- Links two joints of a robot's shoulder: one swings the arm forward, the next lifts it sideways.
- Datum: the lifting axis. Distances run from it toward the body, along the swinging axis, which crosses it squarely.
- Swinging joint: a disc, 72 mm in diameter, from 54 to 64 mm. Its rim has 16 radial M3 threads at 59 mm, at 5° and 15° either side of each diagonal. The fixed housing behind it ends at 66 mm.
- Lifting joint: a drive housing, 68 mm long and 80 mm across, turns between this part's sides. At one end its output has 16 M3 threads on a 50 mm circle, at 8° and 24° either side of the swinging axis and of the line square to it, and a 12 mm bore for its cap's centring plug. At the other, a bearing cap enters with a 44 mm spigot and four M3 screws on a 56 mm circle.
- Both ends get a 76 mm cap outside.
- Load: 64 N·m about either axis, and 460 N along the lifting axis.
- Two a year.

The lifting drive is held at both ends, so the part is a fork: a round root on the disc and two cheeks, 69 mm apart, round the housing.

The root is a tube, 80 mm outside, with a 4 mm wall and countersunk holes for the disc's radial screws. It ends 0.5 mm short of the fixed housing. From there the body flows into flat cheeks, rounded to a radius of 37 mm about the lifting axis.

The cheeks are 5.5 mm thick where the caps sit, which keeps the shoulder narrow. The push along the axis bends one of them, most of all 42 mm from the axis. There the round of the root still cuts the cheek down to a segment, 51 mm wide and 5.9 mm thick in its middle, with a section modulus of about 180 mm³: 460 N × 42 mm / 180 mm³ = 107 MPa. Aluminium 7075-T6 carries that easily.

One cheek has the gear's screw holes and a 12 mm centre hole, the other a 44 mm bore and four threads for the bearing cap.

Two a year are milled from the solid. The gap's corners have a radius of 8.5 mm for the cutter.

CAD program (FreeCAD, mm):

```python
"""Shoulder fork: round at the swinging joint, and two cheeks round the lifting drive's housing.

The origin is where the two axes cross. x runs along the swinging axis, away from the body, so the brief's distances are negative here; y runs along the lifting (roll) axis.
"""

import math
import FreeCAD as App
import Part
from FreeCAD import Vector

SHOULDER_X = 140  # the lifting axis, from an upright axis nearer the body, from which BARREL_X (the fixed housing's ends) is measured too
EDGE = 0.5  # lead-in chamfer
CLEARANCE = {2: 2.4, 2.5: 2.9, 3: 3.4, 4: 4.5, 5: 5.5, 6: 6.6, 8: 9}
CENTRE_D = 12  # the pilot bore in the drive's output, and the hole in the cheek over it
ARM_CASE_D, ARM_END = 72, 68
CHEEK_BORE = 44
HUB_T, TUBE_D = 10, 80
BARREL_X = (-40, 74)
ARM_SPAN, FORK_T, SHOULDER_CAP_D = (ARM_END + 1) / 2, 5.5, 76
FORK_HUB = BARREL_X[1] + 2 - SHOULDER_X

X, Y = Vector(1, 0, 0), Vector(0, 1, 0)


def circle_of(pcd, angles, y):
    """Points on a pitch circle round the lifting axis."""
    return [Vector(pcd / 2 * math.cos(math.radians(a)), y, pcd / 2 * math.sin(math.radians(a))) for a in angles]


def lead_in(d, mouth, way):
    """The chamfer at a bore's mouth, which opens toward way."""
    return Part.makeCone(d / 2, d / 2 + 2 * EDGE, 2 * EDGE, mouth - way * EDGE, way)


def between(rows, at):
    """The row at a first value, on a curve through the rows that never overshoots them."""
    rates = [[(v - u) / (b[0] - a[0]) for u, v in zip(a, b)] for a, b in zip(rows, rows[1:])]
    slopes = [rates[0], *([2 * p * q / (p + q) if p * q > 0 else 0 for p, q in zip(a, b)] for a, b in zip(rates, rates[1:])), rates[-1]]
    k = next((k for k in range(len(rates)) if (at - rows[k][0]) * (at - rows[k + 1][0]) <= 1e-9), len(rates) - 1)
    h = rows[k + 1][0] - rows[k][0]
    t = (at - rows[k][0]) / h
    return [(1 + 2 * t) * (1 - t) ** 2 * a + t * (1 - t) ** 2 * h * p + t * t * (3 - 2 * t) * b + t * t * (t - 1) * h * q for a, b, p, q in zip(rows[k], rows[k + 1], slopes[k], slopes[k + 1])]


def evenly(rows, count):
    return [between(rows, rows[0][0] + (rows[-1][0] - rows[0][0]) * k / (count - 1)) for k in range(count)]


def oval(x, wide, high, n=2.0):
    """A section across x, with half axes wide and high; n: 2 is an ellipse, 6 nearly a rectangle."""
    turns = [math.pi * k / 16 for k in range(32)]
    radii = [(abs(math.cos(t)) ** n + abs(math.sin(t)) ** n) ** (-1 / n) for t in turns]
    points = [Vector(x, -wide * r * math.sin(t), high * r * math.cos(t)) for t, r in zip(turns, radii)]
    curve = Part.BSplineCurve()
    curve.interpolate(Points=points, PeriodicFlag=True, Parameters=[float(k) for k in range(33)])
    return Part.Wire([curve.toShape()])


root, outer, r = BARREL_X[1] + 0.5 - SHOULDER_X, ARM_SPAN + FORK_T, SHOULDER_CAP_D / 2 - 1
rows = ((root, TUBE_D / 2, TUBE_D / 2, 2), (root + 13, TUBE_D / 2, TUBE_D / 2, 2), (root + 32, outer + 1.5, 39, 3.2), (-8, outer + 4, 42, 6), (r + 3, outer + 4, 42, 6))
body = Part.makeLoft([oval(*row) for row in evenly(rows, 13)], True, False, False, 8)

# Side outline
y0 = -outer - 0.3
a, b, c, d = [Vector(x, y0, z) for x, z in ((root + 14, -45), (root, -45), (root, 45), (root + 14, 45))]
top, bottom = Vector(0, y0, r), Vector(0, y0, -r)
outline = Part.Wire([
    Part.LineSegment(a, b).toShape(),
    Part.LineSegment(b, c).toShape(),
    Part.LineSegment(c, d).toShape(),
    Part.Arc(d, Vector(-30, y0, 36), top).toShape(),
    Part.Arc(top, Vector(r, y0, 0), bottom).toShape(),
    Part.Arc(bottom, Vector(-30, y0, -36), a).toShape(),
])
body = body.common(Part.Face(outline).extrude(Y * (2 * outer + 0.6)))

# Seats of the caps on both cheeks
for side in (1, -1):
    body = body.cut(Part.makeCylinder((SHOULDER_CAP_D + 1) / 2, 5, Y * (side * outer), Y * side))

# Room between the cheeks
room = Part.makeBox(70 + 49, 2 * ARM_SPAN, 100, Vector(-49, -ARM_SPAN, -50))
upright = [e for e in room.Edges if e.BoundBox.ZLength > 99]
body = body.cut(room.makeFillet(8.5, upright))

# Seat of the swinging drive
body = body.cut(Part.makeCylinder(ARM_CASE_D / 2, HUB_T + 5, X * (FORK_HUB - 5), X))
body = body.cut(lead_in(ARM_CASE_D, X * root, X * -1))

# Bores in the cheeks
body = body.cut(Part.makeCylinder(CHEEK_BORE / 2, FORK_T + 2, Y * (ARM_SPAN - 1), Y))
body = body.cut(lead_in(CHEEK_BORE, Y * outer, Y))
body = body.cut(Part.makeCylinder(CENTRE_D / 2, FORK_T + 2, Y * (-outer - 1), Y))

# Countersunk M3 screws round the hub
hole, grip, hub_x = CLEARANCE[3], (TUBE_D - ARM_CASE_D) / 2, FORK_HUB + 5
profile = [(0, -grip - 0.2), (hole, -grip - 0.2), (hole, (hole - 2.24 * 3) / 2), (2.24 * 3 + 5, 2.5), (0, 2.5), (0, -grip - 0.2)]
section = Part.Face(Part.makePolygon([Vector(hub_x + w / 2, TUBE_D / 2 + h, 0) for w, h in profile]))
screw = section.revolve(Vector(hub_x, 0, 0), Y, 360)
body = body.cut([screw.rotated(Vector(0, 0, 0), X, 90 * k + 45 + s) for k in range(4) for s in (-15, -5, 5, 15)])

# M3 clearance holes into the lifting drive's output, and tapped M3 holes in the other cheek
output_angles = [90 * k + s for k in range(4) for s in (-24, -8, 8, 24)]
holes = [Part.makeCylinder(hole / 2, FORK_T + 2, p, Y) for p in circle_of(50, output_angles, -outer - 1)]
holes += [Part.makeCylinder(3 / 2, FORK_T + 2, p, Y) for p in circle_of(56, (45, 135, 225, 315), ARM_SPAN - 1)]
body = body.cut(holes)

result = body.removeSplitter()
Part.show(result)
```
